The forearm of a palletizing robot is a plain tube, 95 mm in diameter with a 4 mm wall. Please design the end piece that connects it to the elbow casting.

Heights are from the casting's face. Its neck is 124 mm across, with a bore of 106 mm, 22 mm deep. Twelve M6 countersunk screws enter radially, 11.5 mm behind the face, the first 15° from a 3 mm clocking pin at 57 mm radius. The tube's end stands 24 mm in front of the face. It has a hole for a 6 mm pin, 20 mm from its end and in line with the clocking pin, so that the axes at both ends stay parallel.

Cables with a 25 mm plug pass through. The joint sees 840 N m of bending and up to 300 N m of torsion. Indoors, 300 a year.

Welding would soften the heat-treated tube and pull it crooked, so I bond it over a long stub. The stub is 86.5 mm in diameter and 60 mm long, which leaves 0.25 mm of adhesive all round. The 6 mm pin sets the angle while the adhesive cures.

Bending stresses the tube with 34 MPa, or 134 N per mm of its edge. Spread over 60 mm, that shears the bond with 2.2 MPa on average. Torsion adds about 0.4 MPa.

On the casting's side a spigot of 105.88 mm enters the neck by 20 mm. Its threads lie 11.35 mm from the face, 0.15 mm off the screws' line, so that the cones draw the collar home. From the 8 mm collar a cone leads down to the tube's diameter without a sharp step. One 78 mm bore runs through for the cables and leaves 4.25 mm of stub wall, stressed with 39 MPa. All of it turns from 6061-T6, which suits the tube's alloy.

The model, in CadQuery:

```python
"""Forearm root flange."""

import cadquery as cq

LEAD = 0.5  # lead-in chamfer
DOWEL_PRESS = 0.03
SPIGOT_PLAY = 0.12

# A spigot in a socket, clocked by a pin and drawn home by radial countersunk screws under a rubber band.
D = 124  # collar and neck
SPIGOT_D = 106
DEPTH = 20  # of the spigot, and of the band's rebate
BORE = 78  # inside the spigot
BAND = 2  # thickness of the band
SCREW_D = 6
COUNT = 12
LINE = 11.5  # from the socket's face to its screws
PIN = (3, 10)
REBATE_D = D - 2 * BAND
PIN_R = (REBATE_D + SPIGOT_D) / 4 + LEAD

DRAW = 0.15  # the spigot's threads lie this much nearer the collar, so that the screws' cones press it on the socket's face
TUBE_D, TUBE_WALL = 95, 4
LINK_COLLAR, LINK_CONE = 8, 16
LINK_STUB, LINK_PLAY, LINK_PIN, LINK_PIN_Z = 60, 0.5, (6, 8), 20  # the bonded seat in each end of a tube

# z = 0 on the socket's face; the tube stands on the cone.
spigot = (SPIGOT_D - SPIGOT_PLAY) / 2
stub = TUBE_D / 2 - TUBE_WALL - LINK_PLAY / 2
seat = LINK_COLLAR + LINK_CONE
inner = cq.selectors.RadiusNthSelector(0)
outer = cq.selectors.RadiusNthSelector(-1)

end = (
    cq.Workplane("XZ")
    .polyline([
        (BORE / 2, -DEPTH), (spigot, -DEPTH), (spigot, 0), (D / 2, 0), (D / 2, LINK_COLLAR),
        (TUBE_D / 2, seat - 4), (TUBE_D / 2, seat), (stub, seat), (stub, seat + LINK_STUB), (BORE / 2, seat + LINK_STUB),
    ])
    .close()
    .revolve(360, (0, 0), (0, 1))
)
end = end.faces("<Z").edges(inner).chamfer(LEAD)
end = end.faces("<Z").edges(outer).chamfer(1)
end = end.faces(">Z").edges(inner).chamfer(LEAD)
end = end.faces(">Z").edges(outer).chamfer(1)
end = end.edges("%CIRCLE").edges(outer).edges("<Z").chamfer(LEAD)

# Radial threads through a spigot that hangs below its collar, and the pin's hole in the collar.
thread = (
    cq.Workplane("YZ", origin=(SPIGOT_D / 2 + 1, 0, DRAW - LINE))
    .circle(SCREW_D / 2)
    .extrude(-((SPIGOT_D - BORE) / 2 + 3))
)
for k in range(COUNT):
    end = end.cut(thread.rotate((0, 0, 0), (0, 0, 1), 360 * (k + 0.5) / COUNT))

# A blind hole, ending in the drill's point.
pin_d, pin_depth = PIN[0] - DOWEL_PRESS, PIN[1] / 2 + 1
pin_hole = (
    cq.Workplane("XZ", origin=(PIN_R, 0, 0))
    .polyline([(0, 0), (pin_d / 2, 0), (pin_d / 2, pin_depth), (0, pin_depth + 0.3 * pin_d)])
    .close()
    .revolve(360, (0, 0), (0, 1))
)
end = end.cut(pin_hole)

link_pin_hole = (
    cq.Workplane("YZ", origin=(TUBE_D / 2, 0, seat + LINK_PIN_Z))
    .circle((LINK_PIN[0] - DOWEL_PRESS) / 2)
    .extrude(-2 * LINK_PIN[1])
)
result = end.cut(link_pin_hole)
```
